On this pallet stacker each fork comes down over a fixed support leg. Design the fork's main body. Datum: the middle of its top face at the heel, where it meets the carriage plate.

- Lowered, the top is 85 mm above the floor; keep at least 12 mm of floor clearance.
- The leg inside is 126 mm wide, with its top 13 mm below the datum, but only 9 mm beside its wheel. Leave 5 mm or more on each side.
- Stiffening bars, 8 × 40 mm, lie inside both lower edges from the heel and run out at 600 mm.
- The leg's wheel, 74 mm high and 90 mm wide, stands 671 mm from the heel.
- A flat tip plate joins on at 1,060 mm.
- Pallet opening: 227 mm wide.
- Load: 5.9 kN, 600 mm from the heel, 200,000 times.
- 600 a year.

A channel, open below, is the one shape that covers the leg and still bends little. It is laser-cut from 7.9 mm S355MC plate and folded twice, with an inside radius of 14 mm.

The width adds up from the leg: 126 mm, two gaps of 6 mm, two bars and two flanges make 170 mm. Beside the wheel, though, the leg reaches up into the bends, and so limits their radius. With 18 mm inside, the channel would be only 130 mm wide 9 mm below the datum, which would leave 2 mm on each side, 3 mm less than required. With 14 mm it is 136.8 mm wide there, which leaves 5.4 mm. That radius is 1.8 times the plate's thickness, which the cold-forming grade S355MC bears. The flanges are 70 mm deep, which leaves 15 mm to the floor. With the bars, the section modulus at the heel is about 35,000 mm³ and the stress 5.9 kN × 600 / 35,000 = 101 MPa, 3.5 times below yield. Over 200,000 loads the weld at the heel counts for more than yield: the toe of a fillet weld bears a range of about 63 MPa for 2 million loads, so 63 × ∛10 = 136 MPa for 200,000, which is 1.3 times the stress.

The wheel's top lies only 3 mm under the plate. If the loaded fork sags, it comes to rest on the leg beside the wheel after 1 mm, still 2 mm above the tyre. A window 94 × 60 mm above the wheel keeps the plate off the tyre should dirt on it take up those 2 mm. Over the last 220 mm the flanges' lower edges rise by 15 mm toward the tip.

The model, in CadQuery:

```python
"""Fork. A channel that covers a leg, with a window over the load roller; its origin lies on top, at the heel."""

import cadquery as cq

T8 = 7.94
T16 = 15.88
BEND_R = 14  # T8 in S355MC, so that the bends clear the leg beside its wheel
HEEL_Y = 329
FORK_W = 170
FORK_H = 70
FORK_L = 1150
TIP_L = 90
LEG_W = 126
CHEEK_T = T16
LEG_GAP = LEG_W - 2 * CHEEK_T
AXLE_Y = 1000


def bar(width, height, top, radius):
    """A bar along the fork, up from its open underside, with its two top edges rounded."""
    return (
        cq.Workplane("XY", origin=(0, 0, top - height))
        .box(width, length, height, centered=(True, False, False))
        .edges("|Y and >Z")
        .fillet(radius)
    )


length, half = FORK_L - TIP_L, FORK_W / 2

channel = bar(FORK_W, FORK_H, 0, BEND_R + T8).cut(bar(FORK_W - 2 * T8, FORK_H - T8, -T8, BEND_R))

tip = (
    cq.Workplane("YZ")
    .polyline([(length - 220, -FORK_H), (length, -FORK_H), (length, 15 - FORK_H)])
    .close()
    .extrude(half, both=True)
)

window = (
    cq.Workplane("XY", origin=(0, AXLE_Y - HEEL_Y, -T8))
    .rect(LEG_GAP, 60)
    .extrude(T8)
    .edges("|Z")
    .fillet(10)
)

result = channel.cut(tip).cut(window)
```
